Each end of two lithium cells in a small robot needs a sprung electrical contact. It stands on a 1 mm plastic floor above a 1.6 mm circuit board, with its back against a plastic end wall 15 mm high above the board, in a pocket 6.1 mm wide. The cell's axis is 7.1 mm above that floor. Its end may stand anywhere from 3.1 to 3.8 mm in front of the wall, and stops let it come to 2.8 mm in a fall. Against the wall the floor has a slot, 1.2 mm along the wall and 1 mm out from it, and below lies a 1.3 mm plated hole with its centre 0.125 mm in front of the wall. Floor and walls are one plastic holder, and the four soldered contacts must hold it down on the board. Currents reach 2 A, and the contact must press with at least 1 N. With four to a car, 12,000 are needed every year.

The contact needs over a millimetre of spring travel in a pocket only a few millimetres deep. A straight tongue from the floor to the cell's axis would yield, so I fold a longer one: up the wall, over the top and down again.

The strip is spring steel, 0.25 mm thick and 4 mm wide, stamped and formed with its bends across the grain. Nickel plating keeps the surface conducting, and baking afterwards drives out the hydrogen that would embrittle it.

Free, the loop stands 4.2 mm off the wall, so it is squeezed by 0.4 to 1.1 mm. I estimate 2 to 5 N, to be tested. At 5 N, acting 6.2 mm below the top, the stress is 5 × 6.2/(4 × 0.25²/6) = 744 MPa, within hardened spring steel. A fall can squeeze the loop by 4.2 - 2.8 = 1.4 mm; that makes about 5 × 1.4/1.1 = 6.4 N and 744 × 1.4/1.1 = 947 MPa, which such steel still bears.

The last bend makes a rounded nose 6.9 mm above the floor, close to the cell's axis, and turns the tip back so that a cell slides past it. A tail 1 mm wide and 3.6 mm long passes floor and board and leaves 1 mm for solder. The strip's shoulders on both sides of it hold the floor down.

The model, in CadQuery:

```python
"""Cell contact. Stands on the holder's floor with its back against the end wall, and loops over toward -x to press on the cell; drawn in its free shape."""

import math

import cadquery as cq

CONTACT_T, CONTACT_W, CONTACT_H, CONTACT_R, CONTACT_CROWN = 0.25, 4, 13.2, 1, 0.25
CONTACT_BENDS, CONTACT_LEG, CONTACT_TIP = (90, 74, 50), 5.3, 1.4  # presses on cells from 49.2 to 50.5 long
CONTACT_TAIL_W = 1
CONTACT_TAIL_L = 3.6


def polar(center, radius, angle):
    a = math.radians(angle)
    return center[0] + radius * math.cos(a), center[1] + radius * math.sin(a)


# each bend as its centre, start angle and end angle
bends = []
center, angle = (-CONTACT_T / 2 - CONTACT_R, CONTACT_H - CONTACT_R - CONTACT_T), 0
for bend, straight in zip(CONTACT_BENDS, (CONTACT_CROWN, CONTACT_LEG, CONTACT_TIP)):
    bends.append((center, angle, angle + bend))
    angle += bend
    center = polar(center, straight, angle + 90)

# up the outside of the strip, across the tip, and back down the inside
r = CONTACT_R + CONTACT_T
profile = cq.Workplane("XZ").moveTo(CONTACT_T / 2, 0)
for c, start, end in bends:
    profile = profile.lineTo(*polar(c, r, start)).threePointArc(polar(c, r, (start + end) / 2), polar(c, r, end))
profile = profile.lineTo(*polar(center, r, angle)).lineTo(*polar(center, CONTACT_R, angle))
for c, start, end in reversed(bends):
    profile = profile.lineTo(*polar(c, CONTACT_R, end)).threePointArc(
        polar(c, CONTACT_R, (start + end) / 2), polar(c, CONTACT_R, start)
    )
contact = profile.lineTo(-CONTACT_T / 2, 0).close().extrude(CONTACT_W / 2, both=True)

tail = cq.Workplane("XY").rect(CONTACT_T, CONTACT_TAIL_W).extrude(-CONTACT_TAIL_L)

result = contact.union(tail)
```
